Each end of a sliding gate needs a front plate that stops it from falling outwards. Datum: the axis of one M5 screw, which holds the plate against a bronze guide block. The block is 12 mm wide and reaches from 16 mm above the screw to 24 mm below. The gate is a steel fork whose two tines slide up and down behind the plate, from 6.3 to 19 mm each side of the centre line. When a tote hits the raised gate, the tines press outwards on the plate's top edge, 16 mm above the screw, with 580 N in all. A sensing strip lies 35 mm below the screw, and nothing may stand more than 7.4 mm out from the block's face, screw head included. The plate shows at the robot's side and is rubbed by the gate. 1,200 a year.

Paint would wear off where the gate rubs, and this plate is in plain view. So it is 304 stainless, laser-cut and polished, with no coating.

It is 38 mm wide, which covers both tines to their outer edges. The top is level with the guide block, since any height lost there would lengthen the gate's lever. Downwards it runs 26 mm below the screw, past the block's end.

The push at the top edge tries to tip the plate about the block's foot. That puts 580 × 40/24 = 970 N into the screw, easy for M5. The plate bends most at the screw hole: 580 × 16 N mm on a section 32.5 mm wide and 4 mm thick is 107 MPa, about half of what 304 yields at. With a low button head, 4 mm of plate stays within the 7.4 mm allowed.

The part in CadQuery (millimetres):

```python
"""Keeper."""

import cadquery as cq

CROSSBAR_Z = (154, 197)
KEEPER = (38, 42, 4)
KEEPER_Z = 181
CLEAR = {3: 3.4, 4: 4.5, 5: 5.5, 6: 6.6, 8: 9}

w, h, t = KEEPER
keeper = (
    cq.Workplane("YZ")
    .center(0, CROSSBAR_Z[1] - h / 2 - KEEPER_Z)
    .rect(w, h)
    .extrude(t)
    .edges("|X")
    .fillet(2)
    .cut(cq.Workplane("YZ").circle(CLEAR[5] / 2).extrude(t))
)

result = keeper
```
